A robot's base axis ends its travel on a sliding stop: two steel blocks in a curved channel, with this part between them. In a crash at full speed it must absorb about 500 J once, whichever block is struck, and is then replaced. The blocks' flat faces stand 38 mm apart. Each has a hole, reamed 8 mm across and 4.5 mm deep over a 7.8 mm pilot that is drilled 5.5 mm deep. Both lie on a common axis, 14.5 mm above the channel's floor and 140.3 mm from the centre of the channel's curve. The channel is 22 mm wide with a mean radius of 141 mm, and the part must not jam in it after the crash. In normal use it holds the two blocks together as they slide. 400 are needed a year.

The energy has to go into a short stroke, once, so I let soft metal yield. A plain cylinder of 3003-H14, 15 mm across and 38 mm long, has an area of 177 mm² and starts to yield near 26 kN. Shortened by 14 mm, its area is 177 × 38 / 24 = 280 mm², which at about 180 MPa carries 50 kN. The mean of 38 kN over 14 mm takes up 530 J. These forces still need a crush test.

On average it swells to 19 mm, and to about 20 mm at its belly. The channel's inner wall has a radius of 141 - 11 = 130 mm, so it lies 10.3 mm from the holes' axis, and the axis moves outward a little as the blocks close along the curve. A belly of 10 mm radius still passes, with at least 0.3 mm to spare. That is little for an estimate, so the crush test must also show how far the part swells and whether it stays straight. A much thicker cylinder would jam there.

At each end a pin, 8.03 mm across and 4 mm long, presses into its block and ends 0.5 mm short of the reamed length and 1.5 mm short of the drilled floor, so the crash load goes through the shoulders. The part is turned from rod and parted off. Both ends are alike, so it cannot be fitted the wrong way round.

The part in CadQuery (millimetres):

```python
"""Stop buffer, drawn upright: its axis is z, and one shoulder lies on z = 0. In the channel it lies level."""

import cadquery as cq

EDGE = 0.4  # chamfer on turned edges
PRESS = 0.03
CRUSH_D, CRUSH_LENGTH, CRUSH_PIN = 15, 38, (8, 4)

body = cq.Workplane("XY").circle(CRUSH_D / 2).extrude(CRUSH_LENGTH).edges("%CIRCLE").chamfer(EDGE)

pins = (
    cq.Workplane("XY", origin=(0, 0, -CRUSH_PIN[1]))
    .circle((CRUSH_PIN[0] + PRESS) / 2)
    .extrude(CRUSH_LENGTH + 2 * CRUSH_PIN[1])
    .edges("%CIRCLE")
    .chamfer(EDGE)
)

result = body.union(pins)
```
